A magnetic read head must hang from a carriage plate, just over a tape. Datum: z = 0 at the plate's underside, up positive; y along the travel; x = 0 on the line of the two plate screws.

The plate ends at y 56. Two M5 screws come down through it at y 34 and 49 and reach 7.8 mm below it.

The head is 40 long in y, 25 high and 10 thick, and weighs about 50 g. Its mounting face must stand at x 6, facing -x, and its reading face at z -28. It has two upright slots for M3 screws at y 66 and 83, centred at z -13.5, which allow 1 mm of setting up or down. The screws reach 5.5 mm past the mounting face.

Locating pins under the plate come to x -7. The gap to the tape may not change as the carriage starts and stops. 300 a year.

The head hangs beyond the plate's edge, so stiffness matters more than strength. A solid steel bar, 12 mm wide and 20 high, does this without a bend or weld. It is S235 flat bar, sawn to 68 mm, drilled, tapped and nickel plated.

Its 12 mm width puts one side at x 6, where the head mounts, and leaves 1 mm to the locating pins on the other. It runs from y 24 to 92: 32 mm lie under the plate and 36 stand out. It ends at z -20, 8 mm above the head's reading face, so the head alone comes near the tape.

Two M5 threads, 9 mm deep, take the plate screws with 1.2 mm to spare. The M3 holes go right through the bar at z -13.5, with a second row at z -7.5. The head's own slots set the gap, so the bar needs no adjustment.

CAD program (CadQuery, mm):

```python
"""Head bar."""

import math
import cadquery as cq

PITCH = {3: 0.5, 5: 0.8, 6: 1, 8: 1.25, 10: 1.5}
LEAD_IN = 0.5
DRILL_POINT = 140
BLOCK_H = 25.4
BLOCK_Z = 2.6  # the head's reading face is this far below the guide blocks, BLOCK_H high, that carry the plate
PLATE_Z = BLOCK_Z + BLOCK_H
TAP_RUN = 3  # pitches drilled beyond a blind thread
HEAD_SCREW_YS = (66, 83)
HEAD_ROWS = (14.5, 20.5)
HEAD_BAR_W, HEAD_BAR_H, HEAD_BAR_Y, HEAD_BAR_SCREW_YS, HEAD_BAR_THREAD = 12, 20, (24, 92), (34, 49), 9


def section(points):
    """Half section through the z axis, from (radius, z) corners."""
    return cq.Workplane("XZ").polyline(points).close()


def point_of(d):
    """Height of a drill's point."""
    return d / 2 / math.tan(math.radians(DRILL_POINT / 2))


def blind_hole(d, depth, thread=None, thread_depth=0):
    """A drilled hole from z = 0 downward, its upper part tapped or reamed to the diameter `thread`."""
    mouth = [(thread / 2, 0), (thread / 2, -thread_depth), (d / 2, -thread_depth)] if thread else [(d / 2, 0)]
    profile = section([(0, 0), *mouth, (d / 2, -depth), (0, -depth - point_of(d))])
    return profile.revolve(360, (0, 0), (0, 1))


def tapped(m, depth):
    return blind_hole(m - PITCH[m], depth + TAP_RUN * PITCH[m], m, depth)


bar = (
    cq.Workplane("XY", origin=(0, HEAD_BAR_Y[0], -HEAD_BAR_H))
    .box(HEAD_BAR_W, HEAD_BAR_Y[1] - HEAD_BAR_Y[0], HEAD_BAR_H, centered=(True, False, False))
    .faces("<X")
    .edges()
    .chamfer(LEAD_IN)
)
for y in HEAD_BAR_SCREW_YS:
    bar = bar.cut(tapped(5, HEAD_BAR_THREAD).translate((0, y, 0)))

head_holes = (
    cq.Workplane("YZ")
    .pushPoints([(y, z - PLATE_Z) for y in HEAD_SCREW_YS for z in HEAD_ROWS])
    .circle(3 / 2)
    .extrude(HEAD_BAR_W, both=True)
)

result = bar.cut(head_holes)
```
